Three air hoses run up the outside of a robot's lower arm to the tool. They must stay side by side, yet slide lengthwise as the arm bends.

Requirements:

- Fixing: a flat face on the arm with two M5 threads, 17 mm apart and 9 mm deep.
- Hoses: 14 mm outside, parallel to the arm. Measured from the first thread along the line of both, their centres lie at 35, 53 and 71 mm. All are 30 mm off the face.
- Motion: a few centimetres of sliding at each arm stroke, with some side pull.
- Surroundings: water, grit and no lubrication.
- The hoses are threaded through from one end before their fittings go on.
- 600 a year, two on each robot.

Hoses that slide dry and wet all day call for a slippery material that doesn't rust or swell, so I take acetal. The shape is then just a block with holes: 102 × 48 mm, laser-cut from 10 mm sheet, and drilled in a jig.

The hose holes are 15 mm, which gives 1 mm of play to slide in. At a pitch of 18 mm they leave 3 mm between neighbours. That is enough for some side pull. On the side away from the arm the wall is 10.5 mm.

Sharp mouths would chafe the hoses at each stroke, so both ends of each hose hole are rounded 1 mm, with a piloted cutter after drilling. That leaves 1 mm between neighbours at the faces, and the full 3 mm inside.

The two screws pass edgewise through the full 48 mm and pull the block down on the arm. An M5 × 55 then has 7 mm of thread in the arm. Each head bears on only 33 mm² of acetal, so the screws are tightened to just 1 N m: that is about 1 kN, or 30 MPa under the head. Acetal creeps and the pull fades, so thread locker keeps them from turning. In 10 mm sheet a 5.5 mm hole leaves 2.25 mm on each side, so the holes are drilled in the middle of the thickness. The corners are rounded 4 mm.

The part in CadQuery (millimetres):

```python
"""Hose guide. Its edge at y = 0 lies on the arm, the first screw is at x = 9, and the hoses run along z."""

import cadquery as cq

CLEAR = {5: 5.5}
HOSE = 14
CLAMP_SCREWS = (9, 26)
CLAMP_HOLES = [(x, -30) for x in (44, 62, 80)]
CLAMP_MOUTH = 1  # radius at both ends of each hose hole: a sharp mouth would chafe the hose
CLAMP_LENGTH, CLAMP_CORNER, CLAMP_THICKNESS, CLAMP_GRIP = 102, 4, 10, 48

hoses = cq.Workplane("XY").pushPoints(CLAMP_HOLES).circle((HOSE + 1) / 2).extrude(CLAMP_THICKNESS)
screws = (
    cq.Workplane("XZ", origin=(0, 0, CLAMP_THICKNESS / 2))
    .pushPoints([(x, 0) for x in CLAMP_SCREWS])
    .circle(CLEAR[5] / 2)
    .extrude(CLAMP_GRIP)
)

result = (
    cq.Workplane("XY", origin=(0, -CLAMP_GRIP, 0))
    .box(CLAMP_LENGTH, CLAMP_GRIP, CLAMP_THICKNESS, centered=False)
    .edges("|Z")
    .fillet(CLAMP_CORNER)
    .cut(hoses)
    .cut(screws)
    .edges("%CIRCLE")
    .edges(cq.selectors.RadiusNthSelector(-1))
    .fillet(CLAMP_MOUTH)
)
```
